In an air mount, a rolling rubber diaphragm seals a piston. This ring closes the air chamber, holds the diaphragm's outer bead from below and stops the piston's upward travel. Datum: the chamber's flat seat, 80 mm across.

- Chamber bore 58 mm. An O-ring of 2 mm cord lies in a step 63 mm across and 1.5 mm deep, open toward the bore.
- Six M4 screws on a 70 mm circle pass through from a clamp ring above.
- The clamp ring rests on this part outside 63 mm diameter. Inside that, its ceiling is 2 mm higher, in to its 54 mm bore.
- Bead: 60 mm mean diameter, 2.2 wide, 2.5 mm high, hanging from a 0.4 mm web. It must not pull out.
- The rubber-covered piston that passes through is up to 41.8 mm across. Its 52 mm flange must stop 3 mm below the datum, at up to 1,200 N.
- Dry air or nitrogen, 6.9 bar at most.
- 600 a year.

Three neighbours seal or stop on this ring, all on round faces about one axis, so it is turned. Aluminium 6061-T6 is strong enough: at the upper stop, 1,200 N presses 7 mm inside the clamp ring's edge and bends the 3 mm plate with 1,200 x 7 / (π x 63 x 3² / 6) = 28 MPa.

Below the plate, a 57.6 mm spigot centres the ring in the chamber and closes the open side of the O-ring's step. It is 3 mm long, so its end is the piston's stop.

Above, a land 57 mm across and 1.6 mm high stands inside the bead. Under the clamp ring's 2 mm ceiling it leaves exactly the 0.4 mm web, so the bead hooks behind it. The bead is squeezed from 2.5 to 2 mm, and the metal faces meet before it can be crushed.

The 47 mm bore leaves at least 2.6 mm around the rubber-covered piston and still gives the flange 2.5 mm to bear on. Its upper edge is rounded to 1 mm so that slack rubber isn't cut.

The part in FreeCAD (millimetres):

```python
"""Deck ring."""

import FreeCAD as App
import Part
from FreeCAD import Vector

BREAK = 0.5
MOUNT_D = 80
MOUNT_PCD = 70
MOUNT_SCREWS = 6
MOUNT_HOLE = 4.5
CHAMBER_BORE = 58
DECK_T, DECK_BORE, SPIGOT_D, SPIGOT_H = 3, 47, CHAMBER_BORE - 0.4, 3
ROLL_R = 1
FOLD_T = 0.4
OUTER_BEAD_D = 60
BED_W, BED_H = 3, 2  # each bead is squeezed by a fifth, in a bed that closes metal to metal
LAND_H = BED_H - FOLD_T  # of the rim that a bead hooks behind


def boss(d, z0, z1):
    """A cylinder on the z axis, between two heights."""
    return Part.makeCylinder(d / 2, abs(z1 - z0), Vector(0, 0, min(z0, z1)))


def rim(part, d, z):
    """The round edge of that diameter and height about the z axis."""
    return [
        e for e in part.Edges
        if isinstance(e.Curve, Part.Circle)
        and abs(2 * e.Curve.Radius - d) + (e.Curve.Center - Vector(0, 0, z)).Length < 0.01
    ]


deck = boss(MOUNT_D, 0, DECK_T).multiFuse([
    boss(SPIGOT_D, 0, -SPIGOT_H),
    boss(OUTER_BEAD_D - BED_W, DECK_T, DECK_T + LAND_H),
]).removeSplitter()
deck = deck.cut(boss(DECK_BORE, -SPIGOT_H - 1, DECK_T + LAND_H + 1))
deck = deck.makeFillet(ROLL_R, rim(deck, DECK_BORE, DECK_T + LAND_H))
deck = deck.makeFillet(BREAK, rim(deck, OUTER_BEAD_D - BED_W, DECK_T + LAND_H))
deck = deck.makeChamfer(BREAK, rim(deck, SPIGOT_D, -SPIGOT_H))

hole = Part.makeCylinder(MOUNT_HOLE / 2, DECK_T + 2, Vector(MOUNT_PCD / 2, 0, -1))
for i in range(MOUNT_SCREWS):
    deck = deck.cut(hole.rotated(Vector(0, 0, 0), Vector(0, 0, 1), i * 360 / MOUNT_SCREWS))

result = deck
Part.show(result)
```
